This is the bottom half of a walking toy's closed drive body. From the crankshaft's centre (x sideways, y to the tail, z up, in mm), it meets the upper half at z = 0, on a round chest 31 wide and a tail ending at y = 40; the upper half's screw bosses stand at (±9.7, -15.5) and (0, 32.4). It carries 4.4 journals at x = ±12 to 15, a 1.5 x 14 gear axle across at y = -7.2, z = 6.4, and a 10 x 12 x 15 motor with its face at y = -12 and its shaft along y at x = 0, z = 0. A worm 5.6 across on that shaft ends at y = -4, and a gear 16.6 across turns on the crankshaft at x = -6.3 to -3.3. A chest panel 7.8 wide fills a window in the front, which reaches down to z = -6.6. Three LR44 cells (11.6 x 5.4) load from below and lie across at y = 17, z = -3.8. A door 1.2 thick must shut them away from a child: a tongue holds its front edge, and a captive 1.7 x 10 screw at (0, 25.8) its rear. An 8.5 x 3.7 slide switch works through the belly at (3.5, 1.5). Four leg hubs snap on at y = ±18, x = 21.8 to 25.7, with bores of 4.3, then 3.6, and an end recess of 4.6. Inside the two front hubs, a guide link with a bore of 4.35 rides on each post at x = 19.8 to 21.6. A foot at x = 38.6 takes 5 N upward. Yearly need: 100,000.

Everything must go in from above except the cells, their door and the screws, so this is an open ABS moulding with its rim at the shaft's height. Ribs rise from the floor as saddles for the motor, open seats for the axle and a pocket for the switch. The wall is 1.3 mm.

The cell bay is a roofed pocket, 12 mm wide and open at the belly; the roof keeps fingers away from the gears, and has only a small window at each end for the cells' contacts.

The leg posts are the loaded part. Each has a 4.2 mm stub and a 3.5 mm neck, with barbs that spring into the hub's recess through a slot 1 mm wide and 7.9 mm deep. The slot stands upright, so that both prongs bend over their full height: 5 N x 20.6 mm = 103 N mm gives about 23 MPa. Webs 2 mm thick tie the posts to the front screw bosses and the cell bay, because the thin skin alone would flex at their roots.

The part in CadQuery (millimetres):

```python
"""Lower shell."""

import math
import cadquery as cq

SIDES = (1, -1)
wall, rib = 1.3, 1.0
draft, rib_draft, shut_draft = 1.0, 0.6, 3.5
gap = 0.1  # round a piece that is shut in
body_reach = 16
post_y = 18
boss_x, boss_d = 15.2, 7  # crankshaft bushes
layer = 2.0
inner_x = 17.8
outer_x = inner_x + layer
leg_x = outer_x + layer
eye_d = 6.5
play = 0.2
journal_play = 0.15
barb_h, barb_length = 0.35, 1
hub_pin_d, hub_slot, hub_slot_depth = 3.5, 1, 7.9
hub_stub_d = hub_pin_d + 2 * barb_h
hub_length = 3.9
hub_step = 1.1
pin_proud = 0.2
hub_seat = hub_length + pin_proud - barb_length - gap  # the length that bears
pin_tip_x = leg_x + hub_length + pin_proud
post_collar_d, post_web = 5.6, 2
chest_y, chest_r, tail_y, belly_z = -16.5, 15.5, 40, -11
abdomen = [(-12, 11.8), (0, 13.6), (11, 14.1), (22, 12.9), (31, 9.8), (37, 5.5)]  # y, radius
panel_w = 7.8
panel_top = 11.8
panel_bottom = -6.6
panel_back = -28.3
panel_taper = 3  # degrees, for the moulds to shut off on the window's edges
pilot_d = 1.35
screw_hole_d = 1.9
well_d, screw_boss_d, well_floor, spigot = 3.7, 3.8, 1.2, 0.6
shell_screws = [(9.7, -15.5, 4), (-9.7, -15.5, 4), (0, 32.4, 1.4)]  # x, y, top of the lower shell's boss
module = 0.4
gear_teeth = 40
pinion_teeth = 8
wheel_teeth = 20
worm_pitch_d = 4.8
worm_length = 6.4
worm_stop_gap = 0.6
axle_z = (worm_pitch_d + module * wheel_teeth) / 2
axle_y = -math.sqrt((module * (gear_teeth + pinion_teeth) / 2) ** 2 - axle_z**2)
gear_x = -6.3
gear_w = 3
gear_rim_d = 12
axle_d, axle_length, axle_x = 1.5, 14, -8  # ISO 2338
axle_rib_t, axle_rib_w = 1.2, 4
axle_ribs = (axle_x + gap, axle_x + axle_length - gap - axle_rib_t)
journal_d = 4.4
journal_x = 9.5
crank_collar_x = 11.6
motor_y = -12
motor_length = 15
motor_d = 12
motor_flats = 10
motor_nose_d = 4
motor_shaft_length = 8
saddle_y = -22.5
worm_y = motor_y + motor_shaft_length - worm_length
bay_y, bay_z, bay_r, bay_x, bay_wall = 17, -3.8, 6, 9.7, 1.1
scoop_x, scoop_depth = (-0.9, 6.7), 1.5  # in the bay's front wall, across two cells: a nail or the screwdriver passes their middle and hooks them out
bay_front = bay_y - scoop_depth - bay_r - bay_wall
door_t, door_screw_y, door_ear_d, door_ear_h, door_floor = 1.2, 25.8, 5.6, 2.6, 1
tongue_w = 2 * scoop_x[1] + 0.4
door_screw_length = 10
door_thread = 4.2
door_seat_z = belly_z + door_ear_h - door_floor
contact_w = 4.5
contact_z = 4
switch_x = 3.5
switch_y = 1.5
switch_size = (8.5, 3.7, 3.5)
switch_lever = (2, 1.5, 3)
switch_travel = 2
floor_z = belly_z + wall


def tan(degrees):
    return math.tan(math.radians(degrees))


def polar(radius, degrees):
    return cq.Vector(radius * math.cos(math.radians(degrees)), radius * math.sin(math.radians(degrees)), 0)


def block(x0, x1, y0, y1, tip, root, lean=rib_draft):
    """A rib or pocket that has these sizes at the height tip, and widens toward root."""
    def outline(z, more):
        left, right = min(x0, x1) - more, max(x0, x1) + more
        corners = [(left, y0 - more, z), (right, y0 - more, z), (right, y1 + more, z), (left, y1 + more, z)]
        return cq.Wire.makePolygon([cq.Vector(*corner) for corner in corners], close=True)
    return cq.Solid.makeLoft([outline(tip, 0), outline(root, abs(root - tip) * tan(lean))], True)


def boss(tip, way, d, length, lean=rib_draft):
    """A round boss or core pin of diameter d at its tip, which widens along way."""
    tip, way = cq.Vector(*tip), cq.Vector(*way)
    if lean:
        return cq.Solid.makeCone(d / 2, d / 2 + length * tan(lean), length, tip, way)
    return cq.Solid.makeCylinder(d / 2, length, tip, way)


def snap_pin(d, barb, neck, stub_d, stub, cone):
    """A pin along z that ends at z = 0 in an oval barb, with a ramp each way; pinched along y, the barb passes the bore."""
    ovals = [
        cq.Wire.makeEllipse(d / 2 + across, d / 2 + along, cq.Vector(0, 0, z), cq.Vector(0, 0, 1), cq.Vector(1, 0, 0))
        for z, across, along in ((-barb_length, 0, 0), (-0.8, 0, barb), (-0.65, 0, barb), (0, -0.15, -0.1))
    ]
    root = -barb_length - neck
    return (
        cq.Workplane("XZ")
        .polyline([
            (0, -barb_length),
            (d / 2, -barb_length),
            (d / 2, root + cone),
            (stub_d / 2, root),
            (stub_d / 2, root - stub),
            (0, root - stub),
        ])
        .close()
        .revolve(360, (0, 0, 0), (0, 1, 0))
        .union(cq.Solid.makeLoft(ovals, True))
    )


def hub_pin(root_x):
    """The snap pin under a leg's hub, which begins so far from the robot's middle."""
    return snap_pin(hub_pin_d, barb_h, hub_seat + gap - hub_step, hub_stub_d, leg_x + hub_step - root_x, barb_h)


def pin_split(width, depth):
    """The slot in a snap pin, open along x and round at its root."""
    return cq.Workplane("YZ").slot2D(2 * depth, width, 90).extrude(eye_d / 2, both=True)


def abdomen_outline(inset):
    """Half of the abdomen from above, so far inside the skin."""
    skin = cq.Edge.makeSpline(
        [cq.Vector(r, y, 0) for y, r in abdomen] + [cq.Vector(0, tail_y, 0)],
        [cq.Vector(0.2, 1, 0), cq.Vector(-1, 0, 0)],
    )
    points = []
    for k in range(10):
        point, along = skin.positionAt(k / 10), skin.tangentAt(k / 10)
        points.append((point.x - along.y * inset, point.y + along.x * inset))
    points.append((0, tail_y - inset))
    return (
        cq.Workplane()
        .spline(points, tangents=[skin.tangentAt(0), skin.tangentAt(1)])
        .lineTo(0, points[0][1])
        .close()
    )


def body_form(inset):
    """Chest, abdomen and flat belly, so far inside the skin."""
    return (
        abdomen_outline(inset)
        .revolve(360, (0, 0, 0), (0, 1, 0))
        .cut(block(-20, 20, -20, 50, belly_z + inset, -20, 0))
        .union(cq.Workplane("XZ", origin=(0, chest_y, 0)).sphere(chest_r - inset))
    )


def panel_prism(more):
    """The chest panel's outline, widest at the seam, carried through the chest."""
    half, lean = panel_w / 2 + more, tan(panel_taper)
    crown = half - lean * (panel_top - panel_w / 2)
    foot_x, foot_z = half + lean * panel_bottom, panel_bottom - more
    shoulder_z = panel_top + more - crown
    return (
        cq.Workplane("XZ", origin=(0, saddle_y - 1, 0))
        .polyline([(crown, shoulder_z), (half, 0), (foot_x, foot_z), (-foot_x, foot_z), (-half, 0), (-crown, shoulder_z)])
        .threePointArc((0, panel_top + more), (crown, shoulder_z))
        .close()
        .extrude(10)
    )


def seam_notches():
    """What opens both shells along the seam: the chest window and the crankshaft's bores."""
    return [panel_prism(gap), *(boss((side * journal_x, 0, 0), (side, 0, 0), journal_d + journal_play, boss_x + 1 - journal_x, 0) for side in SIDES)]


def bare_shell():
    """The skin below the seam, with the bushes of the crankshaft."""
    shell = body_form(0)
    for side in SIDES:
        shell = shell.union(boss((side * boss_x, 0, 0), (-side, 0, 0), boss_d, 4, 0))
    return shell.cut(body_form(wall)).cut(cq.Workplane().box(100, 100, 50, centered=(True, True, False)))


def motor_room(more):
    end = cq.Workplane("XZ", origin=(0, motor_y + gap / 2, 0))
    flats = end.rect(2 * motor_d, motor_flats + 2 * more).extrude(motor_length + gap)
    return (
        cq.Workplane("XZ", origin=(0, motor_y + gap / 2, 0))
        .circle(motor_d / 2 + more)
        .extrude(motor_length + gap)
        .intersect(flats)
    )


def stop_rib(root):
    """The cross rib between the motor's end cap and the ears of the chest panel."""
    middle = (motor_y - motor_length + panel_back) / 2
    return block(-12, 12, middle - rib / 2, middle + rib / 2, 0, root)


def door_ear(more):
    """The lug that takes the door's screw, from the belly up."""
    height, half = door_ear_h + (rib if more > 0.5 else 0), door_ear_d / 2 + more
    run = door_screw_y - bay_y - bay_r + 0.6
    return (
        cq.Workplane(origin=(0, door_screw_y, belly_z))
        .circle(half)
        .extrude(height)
        .union(cq.Workplane(origin=(0, door_screw_y - run / 2, belly_z)).rect(2 * half, run).extrude(height))
    )


def bay_outline(y, radius, foot_z, lean):
    """Across the cell bay: round above the cells' middle, and flared toward the belly."""
    foot = radius + (bay_z - foot_z) * tan(lean)
    return (
        cq.Workplane("YZ")
        .moveTo(y - radius, bay_z)
        .lineTo(y - foot, foot_z)
        .lineTo(y + foot, foot_z)
        .lineTo(y + radius, bay_z)
        .threePointArc((y, bay_z + radius), (y - radius, bay_z))
        .close()
    )


def belly_pockets():
    """What opens the lower shell from below: screw wells, cell bay with its scoop, and the door's seat."""
    scoop = (
        bay_outline(bay_y - scoop_depth, bay_r, bay_z - 9, rib_draft)
        .extrude(bay_x, both=True)
        .intersect(block(*scoop_x, 0, bay_y, contact_z, -14))
    )
    pockets = (
        bay_outline(bay_y, bay_r, bay_z - 9, rib_draft)
        .extrude(2 * bay_x, both=True)
        .intersect(block(-bay_x, bay_x, 0, 2 * bay_y, contact_z, -14))
        .union(scoop)
        .union(door_ear(0.15))
        .union(block(-tongue_w / 2 - gap, tongue_w / 2 + gap, bay_front - gap, bay_y, floor_z + door_t + 2 * gap, -14, shut_draft))
    )
    for x, y, top in shell_screws:
        pockets = pockets.union(boss((x, y, top - spigot - well_floor), (0, 0, -1), well_d, 17, draft))
    return (
        pockets
        .union(boss((0, door_screw_y, door_seat_z + door_screw_length - door_thread - gap), (0, 0, -1), screw_hole_d, door_screw_length - door_thread))
        .union(boss((0, door_screw_y, door_seat_z + door_screw_length + 0.6), (0, 0, -1), pilot_d, door_screw_length, 0))
    )


def make_inside():
    """The ribs, bosses and webs inside the skin."""
    length, width = switch_size[:2]
    inside = (
        cq.Workplane(obj=stop_rib(-body_reach))
        .union(block(-body_reach, body_reach, saddle_y - rib / 2, saddle_y + rib / 2, 0, -body_reach))
        .union(block(-3.2, 3.2, motor_y + 0.15, motor_y + 0.15 + rib, 0, -body_reach))
        .cut(motor_room(gap / 2))
        .cut(boss((0, motor_y, 0), (0, 1, 0), motor_nose_d + gap, 2, 0))
    )
    for x in axle_ribs:
        inside = inside.union(block(x, x + axle_rib_t, axle_y - axle_rib_w / 2, axle_y + axle_rib_w / 2, axle_z + 0.3, -body_reach))
    for x, y, top in shell_screws:
        inside = inside.union(boss((x, y, top), (0, 0, -1), screw_boss_d + 2 * rib, 19, draft))
    for y, x in ((-post_y, shell_screws[0][0]), (post_y, bay_x + rib / 2)):  # webs root the hip posts in the screw bosses and in the bay
        for side in SIDES:
            inside = inside.union(block(side * x, side * body_reach, y - post_web / 2, y + post_web / 2, hub_stub_d / 2 - 0.35, -12))
    stop_y, guide_x = worm_y + worm_length + worm_stop_gap, gear_x + gear_w + 3 * gap
    return (
        inside
        .union(block(-1, 1, stop_y, stop_y + rib, 1.6, belly_z))  # the worm can't leave its shaft
        .union(block(guide_x, guide_x + rib, -1.5, 1.5, -gear_rim_d / 2, belly_z))  # with the axle's rib, it keeps the output gear in its place
        .union(block(switch_x - width / 2 - rib, switch_x + width / 2 + rib, switch_y - length / 2 - rib, switch_y + length / 2 + rib, floor_z + 2.7, belly_z))
        .cut(block(switch_x - width / 2 - gap / 2, switch_x + width / 2 + gap / 2, switch_y - length / 2 - gap / 2, switch_y + length / 2 + gap / 2, floor_z, floor_z + 3, draft))
        .intersect(body_form(wall / 2))
    )


def make_posts():
    """The hip posts, from the skin out."""
    posts = cq.Workplane()
    for side in SIDES:
        for y in (-post_y, post_y):
            tip = cq.Location(cq.Plane((side * pin_tip_x, y, 0), (0, 0, 1), (side, 0, 0)))
            post = cq.Workplane(obj=hub_pin(crank_collar_x).val().moved(tip))
            if y < 0:  # the guide link runs against this collar
                post = post.union(boss((side * (outer_x - play), y, 0), (-side, 0, 0), post_collar_d, rib, 0))
            posts = posts.union(post.cut(pin_split(hub_slot, hub_slot_depth).val().moved(tip)))
    inset = wall - 0.1
    return (
        posts
        .cut(abdomen_outline(inset).extrude(hub_stub_d, both=True).mirror("YZ", union=True))
        .cut(cq.Workplane(origin=(0, chest_y, 0)).circle(chest_r - inset).extrude(hub_stub_d, both=True))
    )


def make_lower_shell():
    reach, end = bay_r + bay_wall, bay_x + bay_wall
    hood = (  # round the scoop
        bay_outline(bay_y - scoop_depth, reach, belly_z, rib_draft)
        .extrude(bay_x, both=True)
        .intersect(block(scoop_x[0] - bay_wall, scoop_x[1] + bay_wall, 0, bay_y - 2, contact_z, belly_z))
    )
    crests = (  # the round crests that the contacts ride on
        cq.Workplane("XZ", origin=(0, bay_y, 0))
        .pushPoints([(side * (bay_x + bay_wall / 2), contact_z - 1) for side in SIDES])
        .slot2D(2, bay_wall - 0.05, 90)
        .extrude(contact_w / 2 + 1, both=True)
    )
    bay = (
        bay_outline(bay_y, reach, belly_z, draft)
        .extrude(2 * bay_x, both=True)
        .union(cq.Workplane(origin=(0, bay_y, 0)).box(4 * bay_x, contact_w + 2, 2 * contact_z - 1.6))
        .intersect(block(-end, end, 0, 2 * bay_y, contact_z, belly_z))
        .union(hood)
        .union(crests)
        .union(door_ear(0.15 + rib))
        .union(boss((0, door_screw_y, door_seat_z + door_screw_length + 0.6 + rib), (0, 0, -1), screw_boss_d, door_screw_length, draft))
        .intersect(body_form(wall / 2))
    )
    skirt = (  # where the bay stands out of the belly
        cq.Workplane(obj=block(-end, end, bay_y - reach, bay_y + reach, belly_z, bay_z, draft))
        .cut(body_form(wall - 0.1))
    )
    shell = bare_shell().union(make_inside()).union(bay).union(skirt).union(make_posts())
    for notch in seam_notches():
        shell = shell.cut(notch)
    shell = (
        shell
        .cut(belly_pockets())
        .pushPoints(shell_screws)
        .cboreHole(screw_hole_d, screw_boss_d + 2 * gap, spigot, 3)
    )
    for window in contact_windows():
        shell = shell.cut(window)
    seat = axle_d / 2 + gap / 4
    axle_seats = (  # open seats of the gear axle
        cq.Workplane("YZ", origin=(0, axle_y, axle_z))
        .polyline([polar(seat, -27), polar(seat, -27) + polar(2, 63), polar(seat, 207) + polar(2, 117), polar(seat, 207)])
        .threePointArc((0, -seat), polar(seat, -27))
        .close()
        .extrude(axle_length, both=True)
    )
    lever_slot = (
        cq.Workplane(origin=(switch_x, switch_y, belly_z - 1))
        .box(switch_lever[1] + 1, switch_lever[0] + switch_travel + 1, wall + 2, centered=(True, True, False))
    )
    return shell.cut(axle_seats).cut(lever_slot)


def contact_windows():
    """Openings in the bay's roof, through which the contacts hang."""
    return [block(side * (bay_x - 2), side * (bay_x + 0.02), bay_y - contact_w / 2 - gap, bay_y + contact_w / 2 + gap, -1, contact_z + 1, 0) for side in SIDES]


result = make_lower_shell()
```
